Design the hollow shaft that joins motor, gear and brake in a robot's shoulder drive. Distances run from its front end. The gear's cam, 23 mm bore, is pressed on from 0 to 15 mm. A lip seal for a 24 mm track sits from 28.5 to 35.5, and 25 × 37 × 7 bearings stand at 37.5 to 44.5 and 115.3 to 122.3, the rear one preloaded forward. The magnet rotor, 45 mm bore and 50 long, is bonded on from 55 to 105. The brake's hub, 24 mm bore, is pressed on from 126 to 134.5, and a ring of 24.1 mm bore follows up to 138. A Ø20 tube with wires passes through the middle and must not be touched. The shaft turns at up to 3,600 rpm and carries 5 N m at the peak; there is grease in front of the seal and none may pass it. Two go into each arm, 3,000 a year.

The tube inside is Ø20 and the cam's bore only 23 mm, so the shaft gets a 21 mm bore and a wall of 1 mm under the cam. Shear there is 5,000 N mm / (2π × 11² × 1) = 6.6 MPa, no trouble for 42CrMo4. I choose that steel because the seal's lip needs a hard track. The shaft is turned, induction hardened and ground.

Everything in front goes on from that end, so the seats grow rearward: 23.03 for the cam, 24 for the seal, 25.01 for the bearing. The bearing passes over the seal's track without scraping it, and cones between the seats lead each part on.

Shoulders of Ø28.5 take both bearings' inner rings. The rotor's seat is 44.95 mm, which leaves room for glue, and a Ø47 collar in front sets its place. Behind the rear bearing the shaft drops to 24.03 mm for the brake's hub. It ends at 136.5 mm, inside the last ring.

The part in build123d (millimetres):

```python
"""Motor shaft 32. Its front end lies at z = -96.5, and z runs rearward from there."""

import math
from types import SimpleNamespace as Sizes
from build123d import *

GLUE_PLAY = 0.1
PRESS = 0.03
BEARING_PRESS = 0.01
EDGE = 0.4
COUPLING_32 = Sizes(name=32, d=151, flange=144, t=8.5, bolt=6, length=20, count=12, r=63.5, eye=12.5, twist=11, gap=6.5, lock=3, lock_length=8, lock_angle=97, seat=149, stretch=2.8, rib=2.8)
LARGE = Sizes(
    name="large", bearing=(25, 37, 7), bearing_name="6805", seal=(24, 35, 7), front_seal=(25, 32, 4), cam_seat=23, shaft_bore=21, shoulder=28.5, web=2, plate=6.5, screw=4,
    tube=20, tube_bore=14, tube_bearing=(17, 26, 5), tube_bearing_name="6803", tube_hub=48, tube_hub_t=2, tube_screw=2.5, tube_screw_r=20, tube_screw_length=6,
    small_screw=3, hub=49, hub_t=3.4, hub_pilot=39, flats=36, brake_r=16, brake_screw_length=10, star_t=2, star_root=27, star_tip=37, tooth=7, washer_t=1, spring_t=1.1, clamp_t=3.5,
    pin=5, pin_r=35, solenoid=16, solenoid_hex=19, ring_t=4, stud=6, reader_r=19.5, spacer_r=47, bridge_t=4, disc=104, spacer=11, grommet=9,
    pillar=14, pillar_length=20, pillar_spigot=8, pillar_r=46, pillar_angle=42, pillar_screw=4, pillar_screw_length=30,
    notches=[(0, 50, 18), (100, 52, 16), (245, 48, 12), (60, 49.5, 11), (180, 49.5, 11), (300, 49.5, 11)],  # angle, radius, width
    wall=2.5, rib=4, corner=3)
LARGE.sockets = {"J1": (26, -2, 0), "J2": (31, 180, 0), "J3": (33, 22, -28), "J4": (23, 138, -42), "J5": (27, 245, 245), "J6": (35, 90, 100), "J7": (35, 110, 100), "J8": (40, 222, 282), "J9": (28, 58, 238)}
HUB_LIFT = 1
LINING = 0.5
WAVE_WASHER = 0.7
READER = Sizes(length=10, width=18, board=1.2, height=3.5, hole_x=7, hole_y=6.5, gap=0.5)
CAP_NOTCH = 4
FLANGE_PILOT = 1.5
GEAR_EFFICIENCY = 0.7  # sealed, and at speed


def hub_length(k):
    return k.hub_t + 2 * LINING + k.star_t + k.washer_t + k.spring_t


def module(**given):
    """A joint size, with the heights that follow from its stack."""
    s = Sizes(**given)
    k = s.deck
    s.ratio = s.reduction + 1  # the flexspline is held
    s.rated = min(s.gear_limit, math.floor(s.torque * s.ratio * GEAR_EFFICIENCY))
    s.kind = given.get("kind", s.name)  # names the pieces that a variant doesn't share with its size
    s.output = given.get("output", s.coupling)  # coupling is the side port's
    s.necked = given.get("necked", False)  # the output's bolts stand ahead of the circular spline, not round it
    s.ahead = s.output.t + s.output.gap if s.necked else 0
    s.clock, s.port_z = given.get("clock", 0), given.get("port_z", 0)  # the circular spline's turn on its flange; the side port's height
    s.channel_end = given.get("channel_end", s.coupling.r - 1.4 * s.coupling.bolt)
    s.face = -s.out - s.output.t  # the output flange's face
    s.spigot = 0 if s.necked else s.out - s.output.gap - s.low  # under the seam ring
    s.spline_z = s.face + s.flange_t
    s.roller_z = s.spline_z + s.spline_t
    s.brim_z = s.roller_z + s.roller_t
    s.adapter_z = s.brim_z + s.brim_t
    s.seat_z = s.adapter_z + s.adapter_t  # the housing's shoulder
    s.cam_z, s.cam_t = s.spline_z + FLANGE_PILOT + 1, s.spline_t + 1
    s.iron_z = s.seat_z + 1.5 + s.winding
    s.top_z = s.deck_z + k.plate  # the top of the rear plate
    s.rear_bearing_z = s.top_z - k.web - WAVE_WASHER - k.bearing[2]
    s.star_z = s.top_z + HUB_LIFT + k.hub_t + LINING
    s.clamp_z = s.top_z + HUB_LIFT + hub_length(k)
    s.bridge_z = s.top_z + k.pillar_length
    s.board_z = s.bridge_z + k.bridge_t + k.spacer
    s.tube_z = s.face + s.ahead + k.tube_screw
    s.tube_length = s.bridge_z + k.bridge_t + READER.height + READER.gap + 3.5 - s.tube_z
    s.post = s.cap_top - CAP_NOTCH - k.wall - s.top_z
    s.brim_ring = s.spline + 5  # the O-ring between flexspline and adapter plate
    s.throat = s.stator - 3  # the bore behind the stator's shoulder, which centres the rear plate
    s.port = Plane((s.side - s.coupling.t, 0, s.port_z), (0, 0, 1), (1, 0, 0))
    return s


SIZE_32 = module(name=32, coupling=COUPLING_32, deck=LARGE, barrel=155, collar=152, neck=147, low=87, out=101.5, side=95.5, rim=61, cap_top=100, cap_edge=7, facet=None, brow=64, blend=5,
                 gear=142, gear_circle=132, gear_screw=5, gear_count=12, gear_length=40, spline=110, spline_circle=100, spline_count=16, spline_length=30, teeth=83, o_ring=87, flange_t=11, spline_t=14, roller_t=24, brim_t=4, adapter_t=5,
                 stator=115, stator_bore=74, stack=50, winding=9, rotor_bore=45, lead_r=46, deck_z=22, room=142, post_r=66, plate_screw_r=65, well=34, channel=22, shim=0.2,
                 reduction=120, gear_limit=281, torque=3.4, rpm=3600)


def outline(*corners):
    """A half section as (radius, z) points, from corners (diameter, z) or (diameter, z, chamfer)."""
    points, spots = [], [Vector(c[0] / 2, c[1]) for c in corners]
    for n, (corner, here) in enumerate(zip(corners, spots)):
        beside = (spots[n - 1], spots[(n + 1) % len(spots)])
        points += [here + (p - here).normalized() * corner[2] for p in beside] if len(corner) > 2 else [here]
    return [(p.X, p.Y) for p in points]


def revolved(points, mode=Mode.ADD, coves=None):
    """Revolves a half section about z. coves: {index of a point: radius of the arc that ends there}."""
    with BuildSketch(Plane.XZ) as half:
        with BuildLine():
            for n, point in enumerate(points):
                if coves and n in coves:
                    RadiusArc(points[n - 1], point, coves[n])
                else:
                    Line(points[n - 1], point)
        make_face()
    revolve(half.sketch, Axis.Z, mode=mode)


def shaft_outline(s, stock=0):
    """Seats from the front, with lead-in cones between the first three: wave generator, seal, bearing, rotor against its collar, bearing, brake hub."""
    k = s.deck
    cam, track, journal, seat, rotor = (d + stock for d in (k.cam_seat + PRESS, k.seal[0], k.bearing[0] + BEARING_PRESS, k.bearing[0] - 1 + PRESS, s.rotor_bore - GLUE_PLAY / 2))
    hub_z, cam_end, bearing_z, iron_end = s.top_z + HUB_LIFT, s.cam_z + s.cam_t, s.seat_z - k.bearing[2], s.iron_z + s.stack
    end, lead, edge = s.clamp_z + 2, EDGE + stock / 2, 0.1 + stock / 2
    return outline((k.shaft_bore, s.cam_z), (cam, s.cam_z, lead), (cam, cam_end + 0.5), (track, cam_end + 2.5), (track, bearing_z - k.web), (journal, bearing_z), (journal, s.seat_z), (k.shoulder, s.seat_z),
                   (k.shoulder, s.iron_z - 2.5), (s.rotor_bore + 2, s.iron_z - 2.5, 0.2), (s.rotor_bore + 2, s.iron_z, 0.2), (rotor, s.iron_z), (rotor, iron_end, lead),
                   (k.shoulder, iron_end), (k.shoulder, s.rear_bearing_z), (journal, s.rear_bearing_z), (journal, hub_z, edge), (seat, hub_z), (seat, end, lead), (k.shaft_bore, end))


s = SIZE_32

with BuildPart() as part:
    revolved(shaft_outline(s))

result = part.part
```
